- Left beam of a small barrow planter: carries deck, leg and one axle end, and ends in a hand grip.
- Datum: its centre line crosses the axle line 62 mm from the wheel's middle plane. x runs rearward along the beam, splayed 9° outward.
- Axle: Ø12.7, slips in, ends 7 mm outboard of the datum and stays hidden. A Ø22.2 bush flange runs against the beam 14.4 mm inboard.
- Above: 22 mm planks. Screws from below: 4.2 × 50 at x = 325, 390, 564, 606, 4 mm outboard, tips at least 3 mm under the plank tops; 4.2 × 75 at x = 235, 470, 525, centred, through the planks into the box's side, a 19 mm board that stands over the beam's centre line from x = 183.
- Brace screw: 4.2 mm, enters the top at x = 93, 25 mm deep.
- Leg screws: 4.8 mm, enter the inner face at mid-height, x = 584 and 628, 19 mm deep.
- Loads: 200 N down at x = 836, where the hand holds; 111 N up at the axle.
- Outdoors, unpainted; 300 a year.

The deck screws settle the depth. In a 32 mm bar, a 50 mm screw with its head sunk 0.3 mm rises 18.3 mm into the plank and stops 3.7 mm short of its top.

Solid HDPE bar, 32 mm square and of a UV-stabilised grade, needs no paint. The grip load gives at most 200 × 230 = 46,000 N·mm at the last deck screw. Over (32 − 4.6) × 32²/6 = 4,676 mm³ that is 10 MPa, against a short-term yield of about 25.

The axle seat is a blind 12.9 mm bore, skewed 9° to the bar, with 0.5 mm beyond the rod's end and over 7 mm of plastic outside it. A 24 mm spot face, square to the axle, gives the flange a flat running surface. The bar runs 44 mm past the axle.

The last 195 mm is the grip, its corners rounded to 10 mm for the hand; elsewhere they are eased to 3 mm. The bar is sawn and routed, and a jig guides the skew drilling.

CAD program (CadQuery, mm):

```python
"""Left rail."""

import math

import cadquery as cq

LEFT, RIGHT = -1, 1     # as seen from the grips
SPLAY = 9               # each rail against the centre plane
SIN, COS = (f(math.radians(SPLAY)) for f in (math.sin, math.cos))
EDGE_R = 3                      # eased edges
RAIL = 32                       # square bar
BOARD_T = 19
STRIP_W = 42
INCH = 25.4
HUB_L = 90
FLANGE_T = INCH / 16
SPOT_D, END_FLOAT = 24, 2                           # a face in each rail, square to the axle, for that flange
AXLE_L = 138
SEAT_D = {RIGHT: 12.6, LEFT: 12.9}                  # blind seats: one grips the knurl, one slips on
SEAT_ROOM = 0.5                                     # beyond each end of the axle
SPOT_Y = HUB_L / 2 + FLANGE_T + END_FLOAT / 2       # centre plane to a thrust face
SEAT_DEEP = AXLE_L / 2 + SEAT_ROOM - SPOT_Y
RAIL_Y = 62                     # centre plane to the rail's centre line, at the axle
RAIL_NOSE, RAIL_L = 44, 978
GRIP_L, GRIP_R, GRIP_RUNOUT = 195, 10, 6
GRIP_AT = RAIL_L - RAIL_NOSE - GRIP_L
DECK_SCREWS = ((325,), (390,), (564, 606))      # through the rail into the plank
DECK_SCREW_Y = 4                                # outside the centre line, so that a driver clears the leg
BOX_SCREWS = ((235,), (470, 525), ())           # through rail and plank into the side
LEG_AT = 569
LEG_SCREWS = (15, 59)           # from the front edge
BOX_AT = 183
BRACE_RUN, BRACE_SINK = 120, 5
BRACE_GRIP = STRIP_W / math.sqrt(2)             # along a screw, from the slope to the mitre
BRACE_SCREW = BRACE_RUN - BRACE_GRIP            # from the corner between rail and box
STAKE_SCREW = (4.8, 38, 3.5, 5.2)
LEG_SCREW = STAKE_SCREW                 # joins the leg to the rail
FRAME_SCREW = (4.2, 50, 3.3, 4.6)
BOX_SCREW = (4.2, 75, 3.3, 4.6)
FLUSH = 0.3                             # a head lies this far below its countersink's rim
PILOT_OVER = 0.8                        # a pilot hole is so much deeper than its screw's bite


def across(hand):
    """The way of the axle, outward, for a piece that is splayed."""
    return cq.Vector(SIN, hand * COS, 0)


def pilot_depth(screw, grip):
    return screw[1] - grip + PILOT_OVER


hand = LEFT

# where the grip's rounding ends
runout = (
    cq.Workplane("YZ")
    .lineTo(GRIP_RUNOUT + GRIP_R, 0)
    .threePointArc(
        (GRIP_RUNOUT + GRIP_R - GRIP_R * math.sqrt(0.5), -GRIP_R + GRIP_R * math.sqrt(0.5)),
        (GRIP_RUNOUT, -GRIP_R),
    )
    .lineTo(0, -GRIP_R)
    .close()
    .revolve(180, (0, 0), (0, 1))
)
corners = (
    runout.translate((GRIP_AT, -RAIL / 2 - GRIP_RUNOUT, RAIL / 2))
    .mirror("XZ", union=True)
    .mirror("XY", union=True)
)

# eases the nose, top and bottom
nose = (
    cq.Workplane("XY", origin=(-RAIL_NOSE, 0, 0))
    .box(2 * RAIL_L, 2 * RAIL, RAIL, centered=(False, True, True))
    .edges("|Y")
    .fillet(EDGE_R)
)

grip = (
    cq.Workplane("YZ", origin=(GRIP_AT, 0, 0))
    .rect(RAIL, RAIL)
    .extrude(GRIP_L)
    .edges("|X")
    .fillet(GRIP_R)
)

rail = (
    cq.Workplane("YZ", origin=(-RAIL_NOSE, 0, 0))
    .rect(RAIL, RAIL)
    .extrude(RAIL_L - GRIP_L)
    .edges("|X")
    .fillet(EDGE_R)
    .intersect(nose)
    .cut(corners)
    .union(grip)
)

# pilot holes for the brace and the leg
top = cq.Workplane("XY", origin=(0, 0, RAIL / 2))
inside = cq.Workplane(cq.Plane((LEG_AT, -hand * RAIL / 2, 0), (1, 0, 0), (0, -hand, 0)))
rail = (
    rail.copyWorkplane(top)
    .pushPoints([(BOX_AT - BRACE_SCREW, 0)])
    .hole(FRAME_SCREW[2], pilot_depth(FRAME_SCREW, BRACE_GRIP - BRACE_SINK))
    .copyWorkplane(inside)
    .pushPoints([(u, 0) for u in LEG_SCREWS])
    .hole(LEG_SCREW[2], pilot_depth(LEG_SCREW, BOARD_T))
)

# countersunk holes from below; y points to -Y on this plane
bottom = cq.Workplane(cq.Plane((0, 0, -RAIL / 2), (1, 0, 0), (0, 0, -1)))
rail = (
    rail.copyWorkplane(bottom)
    .pushPoints([(u, -hand * DECK_SCREW_Y) for u in sum(DECK_SCREWS, ())])
    .cskHole(FRAME_SCREW[3], 2 * (FRAME_SCREW[0] + FLUSH), 90)
    .copyWorkplane(bottom)
    .pushPoints([(u, 0) for u in sum(BOX_SCREWS, ())])
    .cskHole(BOX_SCREW[3], 2 * (BOX_SCREW[0] + FLUSH), 90)
)

# thrust face and blind seat for the axle
inward = across(hand) * -1
thrust = cq.Plane(inward * (RAIL_Y - SPOT_Y), (0, 0, 1), inward)
spot = cq.Workplane(thrust).circle(SPOT_D / 2).extrude(RAIL)
seat = cq.Workplane(thrust).circle(SEAT_D[hand] / 2).extrude(-SEAT_DEEP)

result = rail.cut(spot).cut(seat)
```
